Hips and knees of a six-legged show robot turn on the same pin, so the yearly number is 240. Students take the joints apart, and the pin's end is in plain view.

Starting at the outer face of the fork that holds it:
- First cheek, 0 to 6.7 mm; second cheek, 21.3 to 28 mm. Both have 10 mm holes, in aluminium.
- Between them a limb swings on two polymer bushes, 10 mm bore and 7 mm long.
- At the far side a domed cap closes the joint. It has an M6 stud 8 mm long, and a key turns it.

The pin must stand still in the fork, also while the cap is being tightened or undone. The joint carries up to 210 N and swings with every stride. Indoor dust.

Bending is small: 210 N in the middle of 21.3 mm makes 1.1 N m, 11 MPa in a 10 mm shank. So I can choose for looks, running and price. Brass turns fast, polishes well and doesn't rust against the bushes.

The shank is 9.96 mm, 0.04 mm under the bore. Just below the head, 5 mm of it is knurled to 10.04 mm. Pressed into the first cheek, that keeps the pin from turning, yet it can be tapped out.

The far end has an M6 thread 9.5 mm deep for the 8 mm stud. Its drilling ends 3 mm short of mid-span, where the bending is greatest, so that section stays solid. The shank is 28.1 mm long: the cap tightens on the pin and leaves the fork 0.1 mm free instead of squeezing its cheeks together.

The head is a shallow dome 34 mm across and 5 mm high, with a small round spot in its crown.

The part in FreeCAD (millimetres):

```python
"""Hinge pin. z = 0 is the fork's outer face, on which the head lies; the shank runs into the fork toward -z."""

import math

import FreeCAD as App
import Part
from FreeCAD import Vector

PITCH = {2: 0.4, 2.5: 0.45, 3: 0.5, 4: 0.7, 5: 0.8, 6: 1}
RUN = 0.04  # play of a pin or rod, taken off the shaft
LEAD = 0.4  # lead-in of bores and shaft ends
JOINT_W = 28
PINS = {"large": (10, 34, 5, 6, 8, 3), "middle": (6, 19, 3, 4, 6, 2), "small": (5, 10.5, 2, 3, 5, 1.5)}
PIN_RIM, PIN_FLOAT, CROWN_SPOT = 0.5, 0.1, 0.3  # each head has a shallow round spot in its crown, as wide as the cap's socket
PIN_NECK, NECK_PRESS = {"large": 5, "middle": 2.5, "small": 3}, 0.04  # a knurled neck, pressed into the first cheek, keeps the pin from turning
Z = Vector(0, 0, 1)


def hole(shape, at, along, d, depth):
    """A hole at one point."""
    return shape.cut(Part.makeCylinder(d / 2, depth, at, along))


def core_depth(m, depth):
    return depth + 1.6 * PITCH[m]


def tapped(shape, at, along, m, depth):
    shape = hole(shape, at, along, m, depth)
    return hole(shape, at, along, m - PITCH[m], core_depth(m, depth))


def section(points):
    """Half section of a turned piece from (diameter, z); a third number is the radius of the arc that ends there."""
    edges = []
    for a, b in zip(points, points[1:] + points[:1]):
        start, end = Vector(a[0] / 2, 0, a[1]), Vector(b[0] / 2, 0, b[1])
        if len(b) == 3:
            chord = end - start
            rise = b[2] - math.sqrt(b[2] ** 2 - (chord.Length / 2) ** 2)
            outward = Vector(chord.z, 0, -chord.x).normalize()
            middle = (start + end) * 0.5 + outward * rise
            edges.append(Part.Arc(start, middle, end).toShape())
        else:
            edges.append(Part.LineSegment(start, end).toShape())
    return Part.Face(Part.Wire(edges))


def dome(size):
    """A pin's head, from its bearing face to its crown."""
    head, high = PINS[size][1:3]
    rise = high - PIN_RIM
    return [(head, 0), (head, PIN_RIM), (0, high, ((head / 2) ** 2 + rise**2) / (2 * rise))]


def pin_shank(size, grip):
    d, neck, length = PINS[size][0] - RUN, PINS[size][0] + NECK_PRESS, grip + PIN_FLOAT
    return [(d - 2 * LEAD, -length), (d, LEAD - length), (d, -PIN_NECK[size]), (neck, LEAD / 2 - PIN_NECK[size]), (neck, 0)]


size = "large"
grip = JOINT_W

_, _, high, m, length, spot = PINS[size]
pin = section([(0, -grip - PIN_FLOAT), *pin_shank(size, grip), *dome(size)]).revolve(Vector(0, 0, 0), Z, 360)
pin = hole(pin, Vector(0, 0, high), -Z, spot, CROWN_SPOT)
pin = tapped(pin, Vector(0, 0, -grip - PIN_FLOAT), Z, m, length + 1.5 * PITCH[m])

result = pin
Part.show(result)
```
